This part links a servo to the camera frame that it tilts, on an indoor robot kit. Measure from the middle of the frame's back face, u upward and v backward.

The frame is 3 mm sheet with two slots, 9.9 × 3.3, at u ±17.6, and a 3.2 hole at u = 0 for an M3 × 10 screw from the front. The tilt axis is at u = −6.2, v = 11, square to your part. The servo sits outside. Its double horn lies on your inner face, with arms along u, and its hub, 7 in diameter and 3.8 long, passes outward through your part. The horn has M2 holes 15 from the axis on both arms.

Below the axis, keep within 30 mm of it as the camera swings. The servo can stall at 0.18 N m. Yearly need: 8,000, put together by hand without adhesive.

The hub is 3.8 mm long, so the part has to be thinner than that where the horn passes through. Acrylic of 3 mm leaves the hub 0.8 mm proud on the servo's side. Cut by laser, it needs no tool.

The plate is 52.6 mm along the frame and 20 mm deep. Two tabs, 35.2 mm apart, locate it. A T-slot midway between them traps an M3 nut for the screw from the front. At stall the plate pries on one end, 26.3 mm away, and the screw takes 180 / 26.3 = 7 N.

A 7.4 mm hole clears the hub. Two 2.2 mm holes, 15 mm either side, take the horn's screws at 180 / 30 = 6 N each; a second pair is cut at 8.8 mm. The tilt axis sits 6.2 mm off the plate's middle, which keeps 2 mm of acrylic between the hub hole and the end of the T-slot.

The model, in CadQuery:

```python
"""Horn side."""

import cadquery as cq

SIDES = (-1, 1)
SHEET = 3
TAB_W = 9.6
M3_CLEAR, M2_CLEAR = 3.2, 2.2
CORNER_R = 2
T_DEPTH, T_NUT_AT, T_NUT_W, T_NUT_H = 7.6, 2.5, 5.8, 2.7  # T-slot for an ISO 4032 M3 nut
FRAME_H = 52.6
SIDE_D = 20
SIDE_TAB_Z = 17.6
PIVOT_BACK, PIVOT_DOWN = 11, 6.2  # tilt axis from the middle of the frame's back
HORN_HOLE, HORN_RADII = 7.4, (8.8, 15)


def holes(places, d):
    return cq.Workplane("XY").pushPoints(places).circle(d / 2).extrude(SHEET)


def tabs(places):
    return cq.Workplane("XY").pushPoints(places).rect(TAB_W, 2 * SHEET).extrude(SHEET)


def t_slot():
    """Takes a screw along +y from the edge y = 0, and its nut."""
    screw = cq.Workplane("XY").rect(M3_CLEAR, 2 * T_DEPTH).extrude(SHEET)
    nut = cq.Workplane("XY").center(0, T_NUT_AT + T_NUT_H / 2).rect(T_NUT_W, T_NUT_H).extrude(SHEET)
    return screw.union(nut)


def tabbed_plate(w, h, tab_x):
    """Stands on y = 0, with two tabs and a T-slot in that edge."""
    return (
        cq.Workplane("XY")
        .box(w, h, SHEET, centered=(True, False, False))
        .edges("|Z and >Y")
        .fillet(CORNER_R)
        .union(tabs([(side * tab_x, 0) for side in SIDES]))
        .cut(t_slot())
    )


side_plate = (
    tabbed_plate(FRAME_H, SIDE_D, SIDE_TAB_Z)
    .cut(holes([(-PIVOT_DOWN, PIVOT_BACK)], HORN_HOLE))
    .cut(holes([(side * r - PIVOT_DOWN, PIVOT_BACK) for side in SIDES for r in HORN_RADII], M2_CLEAR))
)

result = side_plate
```
